- Keeps fingers from drive chains through the open gap between a reel tower's cover and the cabinet behind it.
- x from the machine's middle, y from the chassis front, z from the path.
- The cover ends at y 596; the cabinet's front face is at y 640. The gap is open from the deck's top at z 240 up to z 1336, and at the top from x 126 inward to x 66.
- The tower plate's inner face is at x 126. It reaches back to y 560, but only from z 250 to 385 and from z 980 to 1320.
- A 20 mm square bar crosses at y 540, z 1000.
- The nearest chain's outer side runs at x 115.5.
- Wet with spray; removable from outside the plate.
- 40 a year.

A long narrow gap calls for a long narrow strip: 1.5 mm 304, laser-cut with two folds. The upright part lies against the plate's inner face, from z 244 to 1336 and y 530 to 637. That is 3 mm short of the cabinet, so the cabinet can still be lowered past it. The top is folded 60 mm inward and closes the gap from above.

A notch from the front edge clears the cross bar by 6 mm. To leave the bar the strip must go 20 mm back, and the cabinet leaves it 3 mm. So it is unscrewed from outside, but comes out only once the cabinet is lifted off. Three 6.4 mm holes at y 542 take pressed-in M5 nuts, since the screws come from outside. They sit at z 362, 1100 and 1260, where there is plate behind the sheet.

From z 385 to 980 the strip has no backing. The plate lies outside it, so against a push inward only the screws hold, and those at z 362 and 1100 are 738 mm apart. A flat 1 mm sheet is limp there, 9.5 mm from the chain: at mid-length 2 N closes that if the ends hinge, 8 N if they are held stiffly. So the sheet is 1.5 mm thick, and its rear edge is folded 20 mm outward. The fold ends 5 mm below the top bend, so that the top, which is bent first, hangs past the die's end.

That gives 3000 mm⁴ against bending and 143 mm⁴ against twisting. A push of 50 N at mid-length, beside the cover's edge at y 596, bends the strip 50 × 738³ / (48 × 200,000 × 3000) = 0.7 mm and twists it 25 × 41² × 369 / (77,000 × 143) = 1.4 mm. The screws sit 95 mm in front of that fold, and the sheet between gives up to 3 mm more. That takes 0.7 + 1.4 + 3 = 5.1 mm of the 9 mm left; the first build is still tested with that push.

The foot stands 4 mm above the deck. If it started at z 250 like the plate, it would leave a 10 mm slot, and a chain runs about 60 mm behind that, where ISO 13857 asks for 80 mm. Behind a 4 mm slot it asks for 2 mm.

The part in build123d (millimetres):

```python
"""Chain shield."""

from build123d import *

CLINCH_HOLE = 6.4
SHIELD_FOOT = 244  # 4 above the deck, too low a slot for a fingertip
RIGHT_PLATE_X = 126
TIE_BARS = [(-80, 268), (540, 1000)]
REAR_POST_Y = 542
SHIELD_SCREW_Z = (362, 1100, 1260)
SHIELD_TOP = 1336
HOOD_X = 66
SHIELD_T = 1.5
EDGE_FOLD, FOLD_TOP = 20, SHIELD_TOP - 2 * SHIELD_T - 5  # stiffens the rear edge, and ends 5 below the top bend
CABINET_Y = (640, 1890)


def side_plane(x):
    return Plane.YZ.offset(x)


def front_plane(y):
    """Sketches on it have x and z, and are extruded toward the front."""
    return Plane.XZ.offset(-y)


def span(u0, u1, v0, v1, radius=0, mode=Mode.ADD):
    """A rectangle between two pairs of limits, in the open sketch."""
    with Locations(((u0 + u1) / 2, (v0 + v1) / 2)):
        if radius:
            RectangleRounded(abs(u1 - u0), abs(v1 - v0), radius, mode=mode)
        else:
            Rectangle(abs(u1 - u0), abs(v1 - v0), mode=mode)


def outline(*corners):
    """A polygon; a third number rounds that corner."""
    with BuildSketch() as shape:
        Polygon(*[c[:2] for c in corners], align=None)
        for c in corners:
            if len(c) == 3:
                fillet(shape.vertices().sort_by_distance((c[0], c[1], 0))[0], c[2])
    return shape.sketch


def folded(t, *points):
    """The section of a sheet that lies to the left of the line through the points, bent at a radius of one thickness."""
    line = [Vector(p) for p in points]
    ways = [(b - a).normalized() for a, b in zip(line, line[1:])]
    lefts = [Vector(-w.Y, w.X) for w in ways]
    far = [p + (a + b) * (t / (1 + a.dot(b))) for p, a, b in zip(line, [lefts[0], *lefts], [*lefts, lefts[-1]])]
    turns = [a.cross(b).Z > 0 for a, b in zip(ways, ways[1:])]
    near = [(p.X, p.Y, 2 * t if left else t) for p, left in zip(line[1:], turns)]
    back = [(p.X, p.Y, t if left else 2 * t) for p, left in zip(far[1:], turns)]
    return outline(points[0], *near, points[-1], (far[-1].X, far[-1].Y), *back[::-1], (far[0].X, far[0].Y))


front, back, (bar_y, bar_z) = REAR_POST_Y - 12, CABINET_Y[0] - 3, TIE_BARS[1]
with BuildPart() as shield:
    with BuildSketch(front_plane(back)):
        add(folded(SHIELD_T, (RIGHT_PLATE_X, SHIELD_FOOT), (RIGHT_PLATE_X, SHIELD_TOP), (HOOD_X, SHIELD_TOP)))
    extrude(amount=back - front)
    with BuildSketch(side_plane(RIGHT_PLATE_X)):
        span(front - 10, bar_y + 16, bar_z - 16, bar_z + 16, 3)
        span(back - 3 * SHIELD_T, back + 10, SHIELD_FOOT - 10, FOLD_TOP + SHIELD_T)  # room for the rear fold and its relief
        with Locations(*[(REAR_POST_Y, z) for z in SHIELD_SCREW_Z]):
            Circle(CLINCH_HOLE / 2)
    extrude(amount=-SHIELD_T, mode=Mode.SUBTRACT)
    with BuildSketch(Plane.XY.offset(SHIELD_FOOT)):  # the rear edge is folded outward, away from the chains
        add(folded(SHIELD_T, (RIGHT_PLATE_X + EDGE_FOLD, back), (RIGHT_PLATE_X - SHIELD_T, back), (RIGHT_PLATE_X - SHIELD_T, back - 3 * SHIELD_T)))
    extrude(amount=FOLD_TOP - SHIELD_FOOT)

result = shield.part
```
